Please design the nut that receives a drum's tuning screw. It sits loose in a cast fitting so that it can follow a screw that leans a little.

Datum: the inner face of the fitting's end wall. The wall is 2.6 mm thick with a 9 mm hole. Behind it is a pocket 16.6 mm long and 10.8 to 11.3 wide, whose roof is 5.4 mm from the hole's axis. The nut goes in through the pocket's open back and then slides outward into the hole. A rubber block is pushed in behind it.

The screw is No. 12-24 UNC with a 0.7 mm point. It comes from outside, and its tip stops 0.9 mm past the datum. It pulls the nut outward with up to 1,000 N. The player turns the screw with a key, and nobody can reach the nut to hold it. The screw has to find the thread blind.

Twenty go into each drum: 60,000 a year.

Nobody can hold this nut, so its shape must. It has a flange 10 mm square inside the pocket. Across its rounded corners that is 12.9 mm, more than the pocket's 11.3, so it can't turn.

The flange is 2 mm thick. It bears on the wall round the 9 mm hole with 1,000 / 34 mm² = 29 MPa. The barrel is 8.5 mm, which leaves it 0.25 mm all round to lean with the screw.

The barrel stands 13 mm out from the datum, so the nut is 15 mm long in all and still fits the 16.6 mm pocket on its way in. Less countersink and point, about 12.7 mm of full thread engages. A 6.5 mm countersunk mouth leads the screw in.

Sixty thousand a year justify cold heading, in C10C steel, then tapping and nickel plating. The shape has no undercut.

The part in CadQuery (millimetres):

```python
"""Swivel nut."""

import cadquery as cq

ROD_D = 5.49
NUT_D = 8.5
NUT_L = 15
NUT_SQUARE = 10
NUT_FLANGE = 2
NUT_MOUTH = 6.5

result = (
    cq.Workplane("XY")
    .rect(NUT_SQUARE, NUT_SQUARE)
    .extrude(-NUT_FLANGE)
    .edges("|Z")
    .fillet(1.5)
    .faces(">Z")
    .workplane(origin=(0, 0, 0))
    .circle(NUT_D / 2)
    .extrude(NUT_L - NUT_FLANGE)
    .faces(">Z")
    .workplane(origin=(0, 0, 0))
    .cskHole(ROD_D, NUT_MOUTH, 90)
)
```
